- Right wall of a wash-down well under a rice hopper; keeps water and hands from gears and mains wiring.
- Datum: x from the machine's centre, y rearward from the front bulkhead, z from the floor's front edge.
- The floor rises 12° to y = 277. The back stands there up to z = 155, then leans out to y = 329.5, z = 173.
- Gearbox face at x = 88. Two couplings, 36 mm across and floating 1 mm, pass toward the hopper at (y 38, z 71) and (y 143.5, z 93.4). Foam rings, 40 x 50 x 3 mm, surround them on the gearbox.
- Switch and wires fill x = 120 to 138 up to z = 136; clip ends against the frame reach z = 145.
- Hopper pegs at x = 126 reach down to z = 153.
- Frame side at x = 138, with M4 clearance holes at y = 92 and 202, z = 162.
- Washing water and food acids. 300 a year.

This wall has to pass inside a gearbox low down and reach the frame higher up. One sheet of 1.5 mm 304 does both with two bends, and it can be welded to the floor and bulkhead. Only beside the upper flange does the bulkhead stop 1 mm short, at x = 135.5; the weld there needs filler rod to close the gap.

The lower part stands at x = 84.5 to 86. That leaves 2 mm to the gearbox, so the 3 mm foam rings are squeezed by a third and seal round the couplings.

The shoulder climbs from z = 137 to 151 as it runs out to the frame. It clears the wiring below and leaves about 4 mm under the hopper's pegs, and its 15° slope sheds water back into the well.

The two coupling holes are 39 mm: 1.5 mm of radial gap, of which the float uses 1. Their lower edges lie 43 mm above the sloping floor, well clear of draining water. Two holes in the upper flange take pressed-in M4 nuts.

The part in CadQuery (millimetres):

```python
"""Right well wall.

The origin is on the bench, under the middle of the machine's front face; x is as in the brief, y is 178 more and z 339 more.
"""

import math
import cadquery as cq

THIN = 1.5
SHEET = 2
RELIEF = 0.5  # a flange ends this far past the bend beside it
CLINCH_HOLE = {3: 4.2, 4: 5.4, 5: 6.4, 6: 8.7}
FRAME_X = 140
FRAME_Y = (174, 503)
BULKHEAD_Y = FRAME_Y[0] + SHEET
SEAT_Z, SEAT_REAR = 339, [(455, 494), (507.5, 512)]  # where the floor begins; the rear wall's top, and the end of its slope
WELL_X = {-1: 94, 1: 84.5}
WELL_Z = (476, 490, 509.5)
WELL_SCREWS = [(270, 501), (380, 501)]
DOG_HOLE = 39
MODULE = 1
FORMING_TEETH = 71
LOOSENER_AT = (216, 410)
LOOSENER_SLOPE = 12


def polar(radius, degrees):
    return radius * math.cos(math.radians(degrees)), radius * math.sin(math.radians(degrees))


LOOSENER_SPAN = 2 * MODULE * FORMING_TEETH * math.sin(math.radians(39 * 90 / FORMING_TEETH))
LOOSENER_SHAFTS = [(0, 0), polar(LOOSENER_SPAN, 180 - LOOSENER_SLOPE)]
LOOSENER_AXES = [(LOOSENER_AT[0] - u, LOOSENER_AT[1] + v) for u, v in LOOSENER_SHAFTS]


def lean(degrees, length):
    return length * math.tan(math.radians(degrees))


def bend_end(thickness):
    return 2 * thickness + RELIEF


WELL_FRONT = BULKHEAD_Y + SHEET
WELL_CORNER = (SEAT_REAR[0][0], SEAT_Z + lean(LOOSENER_SLOPE, SEAT_REAR[0][0] - WELL_FRONT))


def well_wall(x):
    """It steps out over the gearbox and the mains switch."""
    (knee, shoulder, top), inner, rear = WELL_Z, FRAME_X - SHEET - THIN, FRAME_Y[1] - bend_end(SHEET)

    # The sheet's outer face has its corners this much lower than the inner face
    slope = math.degrees(math.atan2(shoulder - knee, inner - x))
    drop = lean(45 - slope / 2, THIN)
    wall = (
        cq.Workplane("XZ", origin=(0, WELL_FRONT, 0))
        .polyline(
            [
                (inner, top),
                (inner, shoulder),
                (x, knee),
                (x, SEAT_Z),
                (x + THIN, SEAT_Z),
                (x + THIN, knee - drop),
                (inner + THIN, shoulder - drop),
                (inner + THIN, top),
            ]
        )
        .close()
        .extrude(WELL_FRONT - rear)
    )

    # Bends: the inside radius is the sheet's thickness
    middle = (WELL_FRONT + rear) / 2
    for bend_x, bend_z, radius in [
        (inner, shoulder, THIN),
        (inner + THIN, shoulder - drop, 2 * THIN),
        (x, knee, 2 * THIN),
        (x + THIN, knee - drop, THIN),
    ]:
        wall = wall.edges(cq.selectors.NearestToPointSelector((bend_x, middle, bend_z))).fillet(radius)

    room = (
        cq.Workplane("YZ", origin=(x, 0, 0))
        .polyline([(WELL_FRONT, SEAT_Z), WELL_CORNER, *SEAT_REAR, (WELL_FRONT, SEAT_REAR[1][1])])
        .close()
        .extrude(FRAME_X - x)
        .edges(cq.selectors.NearestToPointSelector(((x + FRAME_X) / 2, *WELL_CORNER)))
        .fillet(THIN)
    )
    screws = (
        cq.Workplane("YZ", origin=(inner, 0, 0))
        .pushPoints(WELL_SCREWS)
        .circle(CLINCH_HOLE[4] / 2)
        .extrude(FRAME_X - inner)
    )
    return wall.intersect(room).cut(screws)


loosener_holes = (
    cq.Workplane("YZ", origin=(WELL_X[1], 0, 0))
    .pushPoints(LOOSENER_AXES)
    .circle(DOG_HOLE / 2)
    .extrude(THIN)
)

result = well_wall(WELL_X[1]).cut(loosener_holes)
```
